- Clear green cover of a position lamp at the end of a drone's arm.
- Back plate: shield-shaped, 63 mm tall, 56 mm wide at the top and 20 mm at the bottom before its corners are rounded to 9 mm.
- A locating rim on the plate runs 2 mm inside that outline and stands 1.5 mm high.
- Inside sits a round LED board of 32 mm; its screw heads reach 6.4 mm above the plate.
- Must shed rain and fertiliser dust, and bear sun and knocks in transport. It need not come off again.
- 200 a year in green, and 200 of the same shape in milky white.

Knocks decide the material: polycarbonate is clear and tough. The plain grade yellows and turns brittle in the sun, so both colours are moulded from a UV-stabilised one. Two colours of one shape share one small mould, which makes injection moulding reasonable at 400 a year.

The lens is an open cup with the back plate's outline and an even 1.5 mm wall. The rim lies 2 mm in, so 0.5 mm of play remains round it at the foot, enough to locate the lens and hold glue. A glued joint needs no screw bosses, which would show as dark spots.

It is 13 mm high, leaving 11.5 mm inside, about 5 mm above the screw heads. The sides lean 5°, so the cup leaves core and cavity easily. The front edge is rounded 4 mm outside and 2.5 mm inside, which keeps the wall even round the bend and leaves no sharp corner to chip.

The part in FreeCAD (millimetres):

```python
"""Green lens."""

import math

import FreeCAD as App
import Part
from FreeCAD import Vector

LAMP_H = 13
LAMP_WALL = 1.5
LAMP_TOP, LAMP_BOTTOM, LAMP_WIDE, LAMP_NARROW, LAMP_R = 30, -33, 56, 20, 9
TAPER = math.radians(5)


def shield(inset, z=0):
    # every inset keeps the corner centres and only shrinks the corner radius
    lean = math.atan2((LAMP_WIDE - LAMP_NARROW) / 2, LAMP_TOP - LAMP_BOTTOM)
    low, high = LAMP_BOTTOM + LAMP_R, LAMP_TOP - LAMP_R
    x_mid = LAMP_NARROW / 2 - LAMP_R / math.cos(lean)
    x_low = x_mid + (low - LAMP_BOTTOM) * math.tan(lean)
    x_high = x_mid + (high - LAMP_BOTTOM) * math.tan(lean)
    corners = [
        (x_low, low, -math.pi / 2, -lean),
        (x_high, high, -lean, math.pi / 2),
        (-x_high, high, math.pi / 2, math.pi + lean),
        (-x_low, low, math.pi + lean, 3 * math.pi / 2),
    ]

    arcs = []
    ends = []
    for x, y, start, end in corners:
        circle = Part.Circle(Vector(x, y, z), Vector(0, 0, 1), LAMP_R - inset)
        arcs.append(Part.ArcOfCircle(circle, start, end).toShape())
        ends.append((circle.value(start), circle.value(end)))

    edges = []
    for i, arc in enumerate(arcs):
        edges.append(arc)
        edges.append(Part.LineSegment(ends[i][1], ends[(i + 1) % 4][0]).toShape())
    return Part.Wire(edges)


def lens_body(inset):
    height = LAMP_H - inset
    top = shield(inset + height * math.tan(TAPER), height)
    body = Part.makeLoft([shield(inset), top], True, True)
    top_edges = [e for e in body.Edges if e.CenterOfMass.z > height - 0.01]
    return body.makeFillet(4 - inset, top_edges)


lens = lens_body(0).cut(lens_body(LAMP_WALL))

result = lens
Part.show(result)
```
